We need the wheeled base member that runs front to back under one side of an equipment rack, 6,000 a year. Measure from the middle of its top face.

Two cross frames stand on top, centred 150 mm either side; one can move in to 120 mm and the other to 130 mm. Each is held by two M6 screws from below, 90 mm apart on the centreline, with a second pair of threads offset 10 mm. We want 10 mm steps. The frames' skirts hang 30.5 mm inboard of the centreline.

At each end a castor seat, 58 x 72 x 6 mm, is centred 264 mm out with its top 44 mm down. A cover sloping at 30 degrees closes the end from 240 mm out, held by 4.8 mm rivets through the sides, 255.6 mm out and 25.3 mm down.

A wheel can push up with 2,800 N, 284 mm out. Indoor use.

The wheel acts up to 164 mm beyond the nearest frame centre, so this is a bending part. I choose an upturned channel, 58 mm wide and 40 mm deep, in 3 mm S235. Lips 14 mm wide turn in below and nearly double the section modulus, to about 3,650 mm³ through the holes: 2,800 x 164 / 3,650 = 126 MPa against 235 MPa. They leave a 30 mm gap for a socket.

The lips stop before the ends, where the walls drop to 44 mm and stand on the castor seats. The walls' upper edges slope at 30 degrees for the covers and have 4.9 mm rivet holes.

Fourteen 6.6 mm holes at 30 mm pitch, with the frames' offset threads, give the 10 mm steps. Each side also has a row of 10 mm holes. It is blanked and pierced in one die, then folded, which keeps all the holes in register. The 58 mm width leaves 1.5 mm to the skirts.

CAD program (FreeCAD, mm):

```python
"""Runner."""

from math import radians, sqrt, tan
import FreeCAD as App
import Part
from FreeCAD import Vector

BASE_L = 600
HEAVY_T = 3
CLEAR = 6.6
RUNNER_W = 58
RUNNER_H = 40
RUNNER_FLAT = 480
RUNNER_LIP = 14  # turned in under each wall, between the noses
NOSE_H, NOSE_L, NOSE_ANGLE = 44, 72, 30  # the walls of a nose stand on its castor seat
DEPTH_PITCH, DEPTH_HOLES, SIDE_HOLE, SIDE_HOLE_DROP = 30, 14, 10, 21
RIVET_HOLE = 4.9
RIVET_UP = 10
RIVET_DEEP = 11.5


def setback(angle, t):
    """From the sharp outside corner of a bend to where its radius starts."""
    return 2 * t * tan(radians(angle / 2))


SIDE_SETBACK, NOSE_RUN, NOSE_SLOPE = setback(90, HEAVY_T), (BASE_L - RUNNER_FLAT) / 2, tan(radians(NOSE_ANGLE))
RUNNER_PLAN = (RUNNER_FLAT / 2, RUNNER_W / 2 - SIDE_SETBACK)
LIP_HALF = BASE_L / 2 - NOSE_L - (NOSE_H - RUNNER_H + SIDE_SETBACK)
RUNNER_WALL = [(RUNNER_FLAT / 2 + (SIDE_SETBACK - HEAVY_T) / NOSE_SLOPE, SIDE_SETBACK), (BASE_L / 2, HEAVY_T + NOSE_RUN * NOSE_SLOPE),
               (BASE_L / 2, NOSE_H), (BASE_L / 2 - NOSE_L, NOSE_H), (LIP_HALF, RUNNER_H - SIDE_SETBACK)]  # along, and down from the top
COVER_DROP = HEAVY_T + NOSE_RUN / 2 * NOSE_SLOPE
COVER_PLACE = App.Placement(Vector((BASE_L - NOSE_RUN) / 2, 0, -COVER_DROP), App.Rotation(Vector(0, 1, 0), NOSE_ANGLE))  # on the runner
RIVET_X, _, RIVET_Z = COVER_PLACE.multVec(Vector(-RIVET_UP, 0, -RIVET_DEEP))

# The bends: outside and inside radius, and how far the middle of each arc is from its centre, along y and z
OUTER, INNER = SIDE_SETBACK, SIDE_SETBACK - HEAVY_T
OUTER_MID, INNER_MID = OUTER * sqrt(0.5), INNER * sqrt(0.5)
BEND_Y = RUNNER_PLAN[1]
TOP_BEND_Z, LIP_BEND_Z = -SIDE_SETBACK, SIDE_SETBACK - RUNNER_H


def line(*points):
    """Straight edge between two (y, z) points."""
    return Part.LineSegment(*[Vector(0, y, z) for y, z in points]).toShape()


def arc(*points):
    """Arc through three (y, z) points."""
    return Part.Arc(*[Vector(0, y, z) for y, z in points]).toShape()


def extrude_both(edges, half):
    """Solid of a closed section, half its length to each side of x = 0."""
    face = Part.Face(Part.Wire(edges))
    face.translate(Vector(-half, 0, 0))
    return face.extrude(Vector(2 * half, 0, 0))


# The flat top with the bend along each side
top = extrude_both([
    line((-BEND_Y, 0), (BEND_Y, 0)),
    arc((BEND_Y, 0), (BEND_Y + OUTER_MID, TOP_BEND_Z + OUTER_MID), (BEND_Y + OUTER, TOP_BEND_Z)),
    line((BEND_Y + OUTER, TOP_BEND_Z), (BEND_Y + INNER, TOP_BEND_Z)),
    arc((BEND_Y + INNER, TOP_BEND_Z), (BEND_Y + INNER_MID, TOP_BEND_Z + INNER_MID), (BEND_Y, -HEAVY_T)),
    line((BEND_Y, -HEAVY_T), (-BEND_Y, -HEAVY_T)),
    arc((-BEND_Y, -HEAVY_T), (-BEND_Y - INNER_MID, TOP_BEND_Z + INNER_MID), (-BEND_Y - INNER, TOP_BEND_Z)),
    line((-BEND_Y - INNER, TOP_BEND_Z), (-BEND_Y - OUTER, TOP_BEND_Z)),
    arc((-BEND_Y - OUTER, TOP_BEND_Z), (-BEND_Y - OUTER_MID, TOP_BEND_Z + OUTER_MID), (-BEND_Y, 0)),
], RUNNER_PLAN[0])

# One wall, and the lip turned in under it
outline = [(x, -drop) for x, drop in RUNNER_WALL] + [(-x, -drop) for x, drop in RUNNER_WALL[::-1]]
wall = Part.Face(Part.makePolygon([Vector(x, RUNNER_W / 2, z) for x, z in outline + outline[:1]])).extrude(Vector(0, -HEAVY_T, 0))
lip = extrude_both([
    arc((BEND_Y + OUTER, LIP_BEND_Z), (BEND_Y + OUTER_MID, LIP_BEND_Z - OUTER_MID), (BEND_Y, -RUNNER_H)),
    line((BEND_Y, -RUNNER_H), (RUNNER_W / 2 - RUNNER_LIP, -RUNNER_H)),
    line((RUNNER_W / 2 - RUNNER_LIP, -RUNNER_H), (RUNNER_W / 2 - RUNNER_LIP, HEAVY_T - RUNNER_H)),
    line((RUNNER_W / 2 - RUNNER_LIP, HEAVY_T - RUNNER_H), (BEND_Y, HEAVY_T - RUNNER_H)),
    arc((BEND_Y, HEAVY_T - RUNNER_H), (BEND_Y + INNER_MID, LIP_BEND_Z - INNER_MID), (BEND_Y + INNER, LIP_BEND_Z)),
    line((BEND_Y + INNER, LIP_BEND_Z), (BEND_Y + OUTER, LIP_BEND_Z)),
], LIP_HALF)
side = wall.fuse(lip)

runner = top.multiFuse([side, side.mirror(Vector(0, 0, 0), Vector(0, 1, 0))]).removeSplitter()

hole_xs = [(i - (DEPTH_HOLES - 1) / 2) * DEPTH_PITCH for i in range(DEPTH_HOLES)]
depth_holes = [  # these set the depth
    Part.makeCylinder(CLEAR / 2, HEAVY_T, Vector(x, 0, -HEAVY_T))
    for x in hole_xs
]
side_holes = [
    Part.makeCylinder(SIDE_HOLE / 2, 2 * RUNNER_W, Vector(x, -RUNNER_W, -SIDE_HOLE_DROP), Vector(0, 1, 0))
    for x in hole_xs
]
rivet_holes = [
    Part.makeCylinder(RIVET_HOLE / 2, 2 * RUNNER_W, Vector(x, -RUNNER_W, RIVET_Z), Vector(0, 1, 0))
    for x in (-RIVET_X, RIVET_X)
]

result = runner.cut(Part.makeCompound(depth_holes + side_holes + rivet_holes))
Part.show(result)
```
